A hand-held test adapter has to show its name on the front of its barrel.

- Place: a sunk field in the round polyamide wall, 49.5 mm along the curve and 22.5 mm high, 0.3 mm deep, with 1 mm corners. The field's floor has a radius of 28.2 mm and leans 0.5° with the wall's draft.
- Gloved hands rub across it daily, and it is wiped clean; no edge may stand proud or lift.
- It is put on by hand as the last step, without a jig.
- Dry indoor use.
- 5,000 a year.

Moulded lettering would tie the text to the barrel's tool, so I use a printed label: PET film with its own adhesive, 0.2 mm thick. In a field 0.3 mm deep it lies 0.1 mm below the wall, where a glove slides over its edges.

It measures 46 by 21 mm. That leaves about 1.6 mm at each end and 0.75 mm above and below, enough to place it by eye. The corners are rounded to 1.5 mm, since a sharp corner is the first to peel, and they clear the field's own 1 mm corners.

The film has to bend only one way, round the barrel; over this height the draft is too slight to crease it. A steel-rule die cuts the outline, which is cheap at this volume.

The model, in CadQuery:

```python
"""Name label."""

from math import degrees, radians, tan
import cadquery as cq

DRAFT = 0.5
SLOPE = tan(radians(DRAFT))
BARREL_L = 82.5
BARREL_R = 28.2
FIELD_Z = 48
RELIEF = 0.3
LABEL_T, LABEL_CORNER = 0.2, 1.5
BARREL_LABEL = (46, 21)


def barrel_radius(z):
    return BARREL_R + (BARREL_L - z) * SLOPE


NAME_LABEL_R = barrel_radius(FIELD_Z) - RELIEF


def wall_patch(radius, width, height, thickness=LABEL_T, corner=LABEL_CORNER):
    """A rounded rectangle that lies on a round wall, facing +x, with the wall at the origin."""
    arc = degrees(width / (radius + thickness / 2))
    return (
        cq.Workplane("XZ", origin=(-radius, 0, 0))
        .center(radius + thickness / 2, 0)
        .rect(thickness, height)
        .revolve(arc, (-radius - thickness / 2, 0, 0), (-radius - thickness / 2, 1, 0))
        .rotate((-radius, 0, 0), (-radius, 0, 1), -arc / 2)
        .edges("%LINE and (not |Z)")
        .fillet(corner)
    )


result = wall_patch(NAME_LABEL_R, *BARREL_LABEL)
```
